A video transmitter of 44 x 38 x 14.5 mm rides in the rear of a quadcopter and needs cushioning from crashes and vibration.

Datum: frame centre, x toward the tail, z from the top of the rear clamp plate, which ends at x 39.8.

- Roof plate underside at z 18.
- 6 mm posts at (26.5, ±18.5) and (87, ±9.5). The holder is pushed down over them before the roof goes on.
- At the tail posts, a soft sleeve fills the height up to z 15.2. The roof should squeeze the pile by 0.4 mm.
- Screw tips stand up to z 2.5 at (35.5, ±10).
- Propeller discs, 127 mm in diameter, turn about (72, ±85.8) near roof height.
- The unit needs air at its sides.
- The maker can't print soft plastics.
- 3,000 a year.

The height is spent exactly. Floor bars take 3.2 mm, the bay 14.2 mm and the roof ledge 0.6 mm, which makes 18. The unit is 0.3 mm taller than its bay and pushes the bars down, as they hang from the walls behind the clamp plate. That leaves 0.4 mm between unit and screw tips.

On the bars alone this is too little for a crash: the hanging bars give further, and the unit strikes the steel tips. So a pad 2.9 mm high inside the foot of each wall, from x 32 to 39 and from y 14 out to the wall, stands on the clamp plate and stops the unit short of the tips. The two pads cover 2 x 7 x 4.85 = 68 mm². In TPU of Shore 95A, at about 40 MPa, it takes 68 x 40 x 0.4 / 2.9 = 375 N to squeeze them by those 0.4 mm. That is over 700 times the weight of the unit, if it weighs 50 g.

A soft material can both cushion and grip, so I mould it in TPU and make the bay 0.3 mm smaller than the unit each way. The unit goes in between the front eyes, which spread and close behind it. Flats on those eyes leave 1.3 mm of TPU between unit and post.

The discs come in to 22.3 mm from the centre line. The walls therefore lean in, from 21 mm at the foot to 20.2 mm at the top, where the blades pass. Each wall has a large window for air.

All four eyes have 5.8 mm bores that stretch onto the posts. The tail eyes are 3.2 mm thick, 0.4 more than the gap above the sleeve, so the roof squeezes them.

The part in build123d (millimetres):

```python
"""Video cage. The front eyes are spread to let the video unit in, and close behind it. The cage then goes down over the four rear
standoffs, and is shut in between the rear clamp plate, the soft sleeves on the tail posts and the roof plate."""

import math
from build123d import *

ARM_T, PLATE_T, THIN_T = 5, 2.5, 2
FOOT_T = 8
LONG_POST = 25
SHORT_POST = LONG_POST - ARM_T - THIN_T
Z_DECK = FOOT_T                      # top of the bottom plate, underside of the arms
Z_BELLY = Z_DECK - PLATE_T
Z_CLAMP = Z_DECK + ARM_T
Z_NUT = Z_CLAMP + THIN_T
ROOT_OUTER = (26.5, 18.5)
TAIL_POST = (87, 9.5)
REAR_POST = ROOT_OUTER
POST_D = 6
NUT_SCREW_L = 12
BAY_SCREW_L = NUT_SCREW_L            # right through the rear press nuts, under the video unit
DRAFT = 1                            # moulded, as the shop's printers take no soft filament
SLEEVE_D, SLEEVE_BORE = 9, POST_D - 0.2
UNIT, UNIT_GRIP = (44, 38, 14.5), 0.3                       # HD video unit
BAY_L, BAY_W, BAY_H = (size - UNIT_GRIP for size in UNIT)
BAY_X = 30.7                                                # flats on the front eyes cushion the unit from the standoffs
BAY_END = BAY_X + BAY_L
CAGE_X, CAGE_END, CAGE_H, CAGE_RAIL_Y = 31.7, 76, SHORT_POST, 16.5
CAGE_FOOT_Y, CAGE_TOP_Y = 21, 20.2                          # the walls lean in, away from the rear propellers' 127 mm discs
CAGE_FLOOR = Z_BELLY + BAY_SCREW_L - Z_NUT + 0.7            # the floor bars carry the unit clear of the screws in the rear press nuts
CAGE_ROOF = CAGE_H - CAGE_FLOOR - BAY_H
CAGE_PILLAR, CAGE_SILL, CAGE_LINTEL, CAGE_BAR_W, EAR_D, EAR_H = 6.3, 5, 3.2, 4.8, 9.7, 4
CAGE_FLOOR_BARS, CAGE_BEND_X, CAGE_BEND, CAGE_TAIL_W, CAGE_KNEE_Y = (43, 67.4), 78, 35, 8.8, 13.5
CAGE_CORNER_R, CAGE_BLEND = 2, 1.2
CAGE_PAD_X, CAGE_PAD_Y, CAGE_PAD_L = 32, 14, 7              # pads on the clamp plate stop the unit short of the screw tips
CAGE_PAD_H = CAGE_FLOOR - UNIT_GRIP                         # up to the unit's underside, as the unit pushes the floor bars down


def lean(length, angle=DRAFT):
    return length * math.tan(math.radians(angle))


front, middle, slant = REAR_POST[0], (CAGE_X + CAGE_END) / 2, lean(CAGE_H)
across = Vector(0, CAGE_TAIL_W / 2).rotate(Axis.Z, -CAGE_BEND)
rail = [(front, CAGE_TOP_Y), (CAGE_BEND_X, CAGE_TOP_Y), Vector(TAIL_POST) + across, Vector(TAIL_POST) - across,
        (BAY_END, CAGE_KNEE_Y), (BAY_END, CAGE_RAIL_Y), (front, CAGE_RAIL_Y)]
with BuildPart() as cage:
    with BuildSketch(Plane.YZ.offset(CAGE_X)):      # side wall; what the bay leaves of its rear end stops the unit
        Polygon((CAGE_RAIL_Y + slant, 0), (CAGE_FOOT_Y, 0), (CAGE_TOP_Y, CAGE_H), (CAGE_RAIL_Y, CAGE_H), align=None)
    extrude(amount=CAGE_END - CAGE_X)
    fillet(cage.faces().sort_by(Axis.X)[-1].edges().sort_by(Axis.Y)[-1], CAGE_CORNER_R)
    with BuildSketch(Plane.XZ):
        with Locations((middle, CAGE_SILL)):
            Rectangle(CAGE_END - CAGE_X - 2 * CAGE_PILLAR, CAGE_H - CAGE_SILL - CAGE_LINTEL, align=(Align.CENTER, Align.MIN))
    extrude(amount=-CAGE_FOOT_Y, mode=Mode.SUBTRACT)
    with BuildSketch(Plane.XY.offset(CAGE_H)):      # top rail and tail eye
        Polygon(*reversed(rail), align=None)
        with Locations(TAIL_POST):
            Circle(SLEEVE_D / 2)
    extrude(amount=-CAGE_LINTEL)
    with BuildSketch(Plane.XY.offset(CAGE_H)):      # front eye
        with Locations(REAR_POST):
            Circle(EAR_D / 2)
    extrude(amount=-EAR_H)
    with BuildSketch(Plane.XY.offset(CAGE_H - CAGE_ROOF)):      # the unit's bay
        with Locations((BAY_X + BAY_L / 2, 0)):
            Rectangle(BAY_L, BAY_W)
    extrude(amount=-CAGE_H, mode=Mode.SUBTRACT)
    with Locations(REAR_POST, TAIL_POST):
        Hole(SLEEVE_BORE / 2)
    with Locations((CAGE_PAD_X, CAGE_PAD_Y)):       # pad inside the foot of the wall
        Box(CAGE_PAD_L, BAY_W / 2 - CAGE_PAD_Y, CAGE_PAD_H, align=(Align.MIN, Align.MIN, Align.MIN))
    mirror(about=Plane.XZ)
    with Locations([(x, 0, CAGE_FLOOR / 2) for x in CAGE_FLOOR_BARS]):
        Box(CAGE_BAR_W, BAY_W, CAGE_FLOOR)
    with Locations((middle, 0, CAGE_H - CAGE_ROOF / 2)):
        Box(CAGE_BAR_W, 2 * CAGE_RAIL_Y, CAGE_ROOF)
    fillet([e for e in cage.edges().filter_by(Axis.Z) if abs(e.center().X - middle) < CAGE_BAR_W], CAGE_BLEND)

result = cage.part
```
